Nine thin contact wafers slide into a connector housing from behind, and something has to keep them there. That is this part's job. Measure from the port's middle (x = 0), its rear limit (y = 0) and the board (z = 0).

The housing's rear and the wafers' backs lie at y = 0.2. The housing is 8.9 wide there, with its roof at z = 11.1 and a step below at z = 2.5. The rear edges at the roof and at the step, the wafers' included, are rounded to a radius of 0.4. The roof has two ramps, 1.4 wide and 0.3 high, at x = ±2.5, with steep fronts at y = 1.85. Under the step are two barbs, 0.6 wide and 0.2 deep, at x = ±3.95, from y = 1.05 to 1.55.

The wafers are 0.75 apart. Each has a fin 0.35 thick under the step, from y = 1 to 2, which must be held on pitch. Below the step, the wafers' bodies start at y = 2. Their gate marks are at about z = 8.

Plugging in a cable pushes the wafers back with about 6 N in all. It must go on without tools or loose fasteners; 80,000 a year.

A part that snaps on and stays springy calls for hard strip: phosphor bronze, 0.2 mm thick, stamped in a progressive die and tinned. It is a C-shape, 9.1 mm wide, with inside bends of 0.4 mm, twice the thickness.

The foot hooks on first, then the top swings over the ramps. The top's windows reach 0.4 mm past the ramps' steep fronts, so the strip has room to bow as it snaps. That play means the top cannot take the first push, so the foot does: its windows have only 0.05 mm of play at the barbs. At 6 N the barbs see 6 / (2 x 0.6 x 0.2) = 25 MPa.

The foot ends at y = 1.9, clear of the wafers' bodies. Nine slots 0.39 mm wide, with flared mouths, make it a comb that holds the fins on pitch. A 7.6 x 4 mm window in the back clears the gate marks.

The part in FreeCAD (millimetres):

```python
"""Wafer clip. Hooks behind the housing's barbs below, snaps over its ramps above, and keeps the wafers in."""

import FreeCAD as App
import Part
from FreeCAD import Vector

BODY_W = 9.1
CATCH_W = 1.4
CATCH_L = 1.2
CATCH_X = 2.5
CATCH_Y = 1.6
BARB_W = 0.6
BARB_L = 0.5
BARB_X = 3.95
BARB_Y = 1.3
HEEL_H = 2.5
COLUMNS, CONTACT_PITCH = 9, 0.75  # SFF-8643
GUIDE_T = 0.35
GUIDE_PLAY = 0.04
FIN_Y = 1
FUNNEL_W, FUNNEL_L = 0.1, 0.4  # lead-in at each side of a groove
STRIP = 0.2
CLIP_L, CLIP_HOOK, CLIP_R, CLIP_TOP, CATCH_PLAY = 2.8, 1.9, 0.4, 11.1, 0.1
CLIP_WINDOW_W, CLIP_WINDOW_H, CLIP_WINDOW_Z = 7.6, 4, 8
GUIDE_W = GUIDE_T + GUIDE_PLAY
WAFERS = [((COLUMNS - 1) / 2 - i) * CONTACT_PITCH for i in range(COLUMNS)]


def funnel(width, mouth, end):
    """A groove's plan along y, with a lead-in at its mouth."""
    side = [(width / 2 + FUNNEL_W, mouth), (width / 2, mouth - FUNNEL_L), (width / 2, end)]
    return side + [(-x, y) for x, y in reversed(side)]


def prism(points, direction):
    """A closed polygon, extruded."""
    return Part.Face(Part.makePolygon(points + points[:1])).extrude(direction)


def plate(width, length, x, y, z):
    """A block as thick as the strip, centred on x and y, standing on z."""
    return Part.makeBox(width, length, STRIP, Vector(x - width / 2, y - length / 2, z))


top, foot, r = CLIP_TOP + STRIP, HEEL_H - STRIP, CLIP_R + STRIP

section = [(0, foot), (CLIP_HOOK, foot), (CLIP_HOOK, HEEL_H), (STRIP, HEEL_H),
           (STRIP, CLIP_TOP), (CLIP_L, CLIP_TOP), (CLIP_L, top), (0, top)]
clip = prism([Vector(-BODY_W / 2, y, z) for y, z in section], Vector(BODY_W, 0, 0))

# Inside of the bends, then outside
for y, radius in [(STRIP, CLIP_R), (0, r)]:
    bends = [e for e in clip.Edges
             if abs(e.CenterOfMass.x) < 1 and abs(e.CenterOfMass.y - y) < 1e-4]
    clip = clip.makeFillet(radius, bends)

window = Part.makeBox(CLIP_WINDOW_W, STRIP, CLIP_WINDOW_H,
                      Vector(-CLIP_WINDOW_W / 2, 0, CLIP_WINDOW_Z - CLIP_WINDOW_H / 2))
corners = [e for e in window.Edges if abs(e.CenterOfMass.y - STRIP / 2) < 1e-4]
window = window.makeFillet(STRIP, corners)
catches = [plate(CATCH_W + CATCH_PLAY, CATCH_L + CATCH_PLAY, x, CATCH_Y, CLIP_TOP)
           for x in (-CATCH_X, CATCH_X)]

# The comb and the two windows in the clip's foot
barbs = [plate(BARB_W + GUIDE_PLAY, BARB_L + CATCH_PLAY, x, BARB_Y, foot)
         for x in (-BARB_X, BARB_X)]
groove = prism([Vector(x, y, foot) for x, y in funnel(GUIDE_W, CLIP_HOOK, FIN_Y - CATCH_PLAY)],
               Vector(0, 0, STRIP))
grooves = [groove.translated(Vector(x, 0, 0)) for x in WAFERS]

for tool in [window] + catches + barbs + grooves:
    clip = clip.cut(tool)

result = clip
Part.show(result)
```
